- Plain bearing between a link and a crank pin, turning at up to 180 rpm with only fresh water to lubricate it.
- Link: 3 mm aluminium, with a 17.0 bore in an eye 22 across.
- Crank pin: stainless, 13.82 across and 5.2 long between two flat discs. The link is to stay midway between them and touch neither.
- Load: 19 N, reversing, and 154 N in a jam.
- It must not creep out of the link. Two in each machine, ten a year.

Acetal runs on wet stainless without grease, and at ten a year it is simply turned from bar. The load is light: 154 N on 14 x 4.4 mm of bore is 2.5 MPa.

The outside is 17.1 mm, a 0.1 mm press in the link. That press also closes the bore, so it is turned to 14.0 mm: the 0.18 mm of play on the pin shrinks to about 0.08 mm once fitted.

A flange 20 mm across and 1 mm thick stops the liner at one face of the link. The other end stands 1 mm out of the opposite face. The liner's length of 5.0 mm leaves 0.1 mm at each disc, so it keeps the link in the middle and takes the rubbing itself. Lead-ins of 0.3 mm help it into the eye and onto the pin.

CAD program (build123d, mm):

```python
"""Eye liner."""

from build123d import *

ROCKER_T = 6  # the rocker is the bar that a link swings
END_PLAY = 0.1  # on each side of a rocker and of a link's liner
LEAD_IN = 0.3
STRIP_T = 3
LINK_OFFSET = ROCKER_T / 2 + END_PLAY + STRIP_T / 2  # from the rockers' middle plane to a link's; the two links lie on opposite sides of it
DISC_T = 4
STACK_PITCH = 2 * LINK_OFFSET
CRANK_PIN_D, CRANK_PIN_L = 14, STACK_PITCH - DISC_T
EYE_BORE = 17
LINER_PRESS, LINER_FLANGE_D = 0.1, 20
LINER_L = CRANK_PIN_L - 2 * END_PLAY
LINER_FLANGE_T = (LINER_L - STRIP_T) / 2
FROM_BASE = (Align.CENTER, Align.CENTER, Align.MIN)


def rims(part, d):
    """The circular edges of that diameter."""
    return part.edges().filter_by(GeomType.CIRCLE).filter_by(lambda e: abs(2 * e.radius - d) < 1e-4)


with BuildPart() as liner:
    Cylinder((EYE_BORE + LINER_PRESS) / 2, LINER_L)
    with Locations((0, 0, -LINER_L / 2)):
        Cylinder(LINER_FLANGE_D / 2, LINER_FLANGE_T, align=FROM_BASE)
    Hole(CRANK_PIN_D / 2)
    chamfer(rims(liner, CRANK_PIN_D) + rims(liner, EYE_BORE + LINER_PRESS).sort_by(Axis.Z)[-1:], LEAD_IN)

result = liner.part
```
